The short-circuit release of a breaker pole pulls a moving core up into a coil, and this part leads the magnetic flux round the outside, about 0.33 T over the core's 25 mm² face at pick-up (estimate). The coil is 11.9 mm across and 16.1 mm long; its 1.6 mm leads leave both ends toward the rear, 5.15 mm to either side of the axis, then bend away along it with their near side 6.2 mm behind the axis. A fixed core with a 4 mm neck is riveted in at the top together with a copper strip, a sleeve of 8.5 mm with the moving core inside comes out at the bottom, and the case leaves 12.1 mm between its ribs and 8.05 mm in front of the axis; 1.5 million are needed a year.

A closed frame would carry flux on both sides, but it couldn't be slipped over a coil whose leads are already bent. So this is a U, open to the rear and pushed on from the front. It is stamped and bent from low-carbon steel, which magnetises easily, and zinc plated.

- **Section:** 12 x 1.2 mm is 14.4 mm². The core's flux gives 0.33 x 25 / 14.4 = 0.6 T there, before leakage, well below saturation.
- **Inside height:** 16.4 mm takes the coil with little to spare, so the path stays short.
- **Bends:** at 0.7 mm inside radius, the curves end before they reach the winding.
- **Holes:** 4.1 mm for the core's neck, and 8.7 mm for the sleeve, close round it because every tenth of a millimetre there is a gap in the iron.
- **Corners:** the free ends are cut back by 2.5 mm, clear of the bends in the leads.

CAD program (CadQuery, mm):

```python
"""Yoke. X runs forward and Y up; the coil's axis stands upright at X = 33, Z = 0."""

import cadquery as cq

SLIDE_PLAY = 0.2
SLIP = 0.1
WIDE = 12
COIL_AT = cq.Vector(33, -15.4)
YOKE_T, YOKE_R, YOKE_TOP, YOKE_BOTTOM, YOKE_X, YOKE_CORNER = 1.2, 0.7, -6, -24.8, (27.3, 41), 2.5
NECK_D = 4
SLEEVE_D = 8.5
NECK_HOLE, SLEEVE_HOLE = NECK_D + SLIP, SLEEVE_D + SLIDE_PLAY

length, height = YOKE_X[1] - YOKE_X[0], YOKE_TOP - YOKE_BOTTOM

inside = (
    cq.Workplane("XY", origin=(YOKE_X[0], YOKE_BOTTOM + YOKE_T, 0))
    .box(length - YOKE_T, height - 2 * YOKE_T, WIDE, centered=(False, False, True))
    .edges("|Z and >X").fillet(YOKE_R)
)

yoke = (
    cq.Workplane("XY", origin=(YOKE_X[0], YOKE_BOTTOM, 0))
    .box(length, height, WIDE, centered=(False, False, True))
    .edges("|Z and >X").fillet(YOKE_R + YOKE_T)
    .edges("|Y and <X").chamfer(YOKE_CORNER)  # clear of the coil's leads
    .cut(inside)
)

for y, diameter in ((YOKE_TOP, NECK_HOLE), (YOKE_BOTTOM, SLEEVE_HOLE)):
    yoke = yoke.cut(
        cq.Workplane("XZ", origin=(COIL_AT.x, y, 0))
        .circle(diameter / 2)
        .extrude(1.5 * YOKE_T, both=True)
    )

result = yoke
```
